Each 12 kV vacuum interrupter needs a conductor from its fixed contact out through the end cap to a copper bar, for 1,250 A continuously and 25 kA for 4 s; 600 are needed a year. Counted from the back of the contact disc, which is 58 mm across with a centring recess 20 mm wide and 1.5 mm deep, the cap's inner face lies at 80 mm, the cap is Kovar, 4 mm thick with a 36 mm bore, and the bar's face is at 114 mm, with an M16 bolt that reaches 22 mm beyond it. The closed contacts press with 2,200 N, which the cap must take; inside it is vacuum, outside resin and dry nitrogen, and all the interrupter's joints are brazed in a furnace.

Copper that holds oxygen would spoil the vacuum and the braze, so the stem is oxygen-free copper, turned from drawn bar.

In the vacuum it is 40 mm across, 1,257 mm² or 1.0 A/mm². At the cap it steps down to 35.7 mm. The shoulder rests on the cap's inner face, where it is brazed, and passes on the contact force: 2,200 N / 239 mm² = 9 MPa.

The step is 0.3 mm smaller than the cap's bore, for the brazing. At 800 °C copper has grown more than Kovar by 36 mm × 780 K × (19.5 − 10.4) × 10⁻⁶/K = 0.26 mm, so a stem with the 0.03 mm of a slip fit would jam in the cap. Here 0.04 mm of play is left at that heat, and the bore still centres the stem.

The outer end has an M16 thread 29 mm deep, more than the bolt's 22 mm. Round it 800 mm² of copper remain, the smallest section on the way, at 1.6 A/mm². The hole is blind, so solid copper closes the vacuum.

At the contact, a spigot 19.8 mm across and 1.4 mm long centres the disc. It is 0.1 mm shorter than the recess is deep, so that the disc seats on the stem's broad face.

The model, in build123d:

```python
"""Fixed stem."""

from functools import cache
from build123d import *

DOWN = (0, 0, -1)
CUT = Mode.SUBTRACT
COARSE_PITCH = {3: 0.5, 4: 0.7, 5: 0.8, 6: 1, 8: 1.25, 10: 1.5, 12: 1.75, 16: 2}
BRAZE_PLAY = 0.3  # at 800 C the copper has grown 0.26 more than the cap's bore
DRILL_POINT = 0.3  # the height of a 118 degree point, in diameters
BAR_THREAD = 29  # the depth of the M16 thread
BOTTLE_Y = 670
BOTTLE_CAP = 4
CERAMIC_L = 85
SHIELD_RING_T = 2
CAP_BORE = 36
TOUCH_Y = BOTTLE_Y + BOTTLE_CAP + CERAMIC_L + SHIELD_RING_T / 2
BOTTLE_END = 2 * TOUCH_Y - BOTTLE_Y
FIXED_END = 880
TIP_SEAT = (20, 1.5)
TIP_T = 6
FIXED_STEM_D = 40


def outline(*corners):
    """A polygon of (u, v), or (u, v, radius) where the corner is round."""
    with BuildSketch() as sketch:
        with BuildLine():
            Polyline(*[c[:2] for c in corners], close=True)
        make_face()
        for u, v, radius in (c for c in corners if any(c[2:])):
            fillet(sketch.vertices().sort_by_distance((u, v, 0))[0], radius)
    return sketch.sketch


def turned(*corners, mode=Mode.ADD):
    """A profile of (diameter, z) or (diameter, z, corner radius), revolved about z."""
    revolve(Plane.XZ * outline(*[(c[0] / 2, *c[1:]) for c in corners]), Axis.Z, mode=mode)


def steps(z0, *lengths, edge=0.5):
    """A stepped shaft from z0: (diameter, the z where it ends) for each step, with chamfered ends."""
    corners, z = [], z0
    for d, end in lengths:
        corners, z = corners + [(d, z), (d, end)], end
    first, last = lengths[0][0], lengths[-1][0]
    turned((0, z0), (first - 2 * edge, z0), (first, z0 + edge), *corners[1:-1], (last, z - edge), (last - 2 * edge, z), (0, z))


def core_size(d, pitch=None):
    """The tap drill, to the next tenth."""
    return round(d - (pitch or COARSE_PITCH[d]), 1)


def blind_hole(at, way, *lengths):
    """Drilled from a point along a way: (diameter, depth) for each step, and the drill's point under the last."""
    corners, depth = [(0, 0)], 0
    for d, end in lengths:
        corners, depth = corners + [(d / 2, depth), (d / 2, end)], end
    section = Plane(at, z_dir=way).location * (Plane.XZ * outline(*corners, (0, depth + DRILL_POINT * d)))
    revolve(section, Axis(at, way), mode=CUT)


def blind_thread(d, depth, at, way, pitch=None):
    """Tapped so deep, and drilled two pitches deeper."""
    blind_hole(at, way, (d, depth), (core_size(d, pitch), depth + 2 * (pitch or COARSE_PITCH[d])))


@cache
def make_fixed_stem():
    shoulder, end = (y - TOUCH_Y - TIP_T for y in (BOTTLE_END - BOTTLE_CAP, FIXED_END))
    with BuildPart() as stem:
        steps(0.1 - TIP_SEAT[1], (TIP_SEAT[0] - 0.2, 0), (FIXED_STEM_D, shoulder), (CAP_BORE - BRAZE_PLAY, end))
        blind_thread(16, BAR_THREAD, (0, 0, end), DOWN)
    return stem.part


result = make_fixed_stem()
```
